Each rotor of a small toy quadcopter turns on a steel shaft held by two identical bearings, one at each end of a plastic tower. Design the bearing.

- Shaft journal: 2.0 mm, up to 8,250 rpm, for flights of 6 minutes. Nobody will ever lubricate it again.
- Worst side load on one bearing: 0.8 N. The rotor's lift, up to 0.45 N, pushes a gear hub 3.8 mm across against the end face of the lower bearing. At rest the propeller hub lies on the upper one.
- The ABS tower is 6.8 mm across and 8.75 mm long. At least 0.9 mm of plastic must remain round the bearing, and each may take up to 3 mm of the tower's length.
- It must not turn in the plastic at any time in the toy's life.
- Eight in each aircraft: 2,400,000 a year.

Speed and load are both modest. The journal runs at π x 2 x 8,250 / 60 = 0.86 m/s. On 2 x 2.5 mm of projected bore, 0.8 N gives 0.16 MPa. The product, 0.14 MPa·m/s, is far inside what oil-soaked sintered bronze carries, and the oil in its pores serves for life. A ball bearing would cost many times more, eight times over in each aircraft.

The bush is a plain prism, pressed in one stroke: 4.8 mm across, 2.5 mm long, bored 2.05 for 0.05 mm of running play. That leaves 1 mm of tower round it.

ABS creeps, so a press fit alone can't be trusted to stop it turning. Two flats, 4.4 mm apart, key it in its seat and cost nothing in the die. The square end faces take the lift and the resting propeller, so no collar is needed.

The model, in FreeCAD:

```python
"""Bush."""

import FreeCAD as App
import Part
from FreeCAD import Vector

BUSH_D = 4.8
BUSH_FLATS = 4.4
BUSH_LENGTH = 2.5
JOURNAL_D = 2
SHAFT_PLAY = 0.05


def bush_body(interference=0.0):
    """Two flats key the bush in its seat; the gear and the hub keep it there."""
    half = (BUSH_FLATS - interference) / 2
    barrel = Part.makeCylinder((BUSH_D - interference) / 2, BUSH_LENGTH)
    # the seam lies where a flat cuts it away
    barrel.rotate(Vector(0, 0, 0), Vector(0, 0, 1), 90)
    flats = Part.makeBox(2 * BUSH_D, 2 * half, BUSH_LENGTH, Vector(-BUSH_D, -half, 0))
    return barrel.common(flats)


def make_bush():
    bore = Part.makeCylinder((JOURNAL_D + SHAFT_PLAY) / 2, BUSH_LENGTH)
    return bush_body().cut(bore)


result = make_bush()
Part.show(result)
```
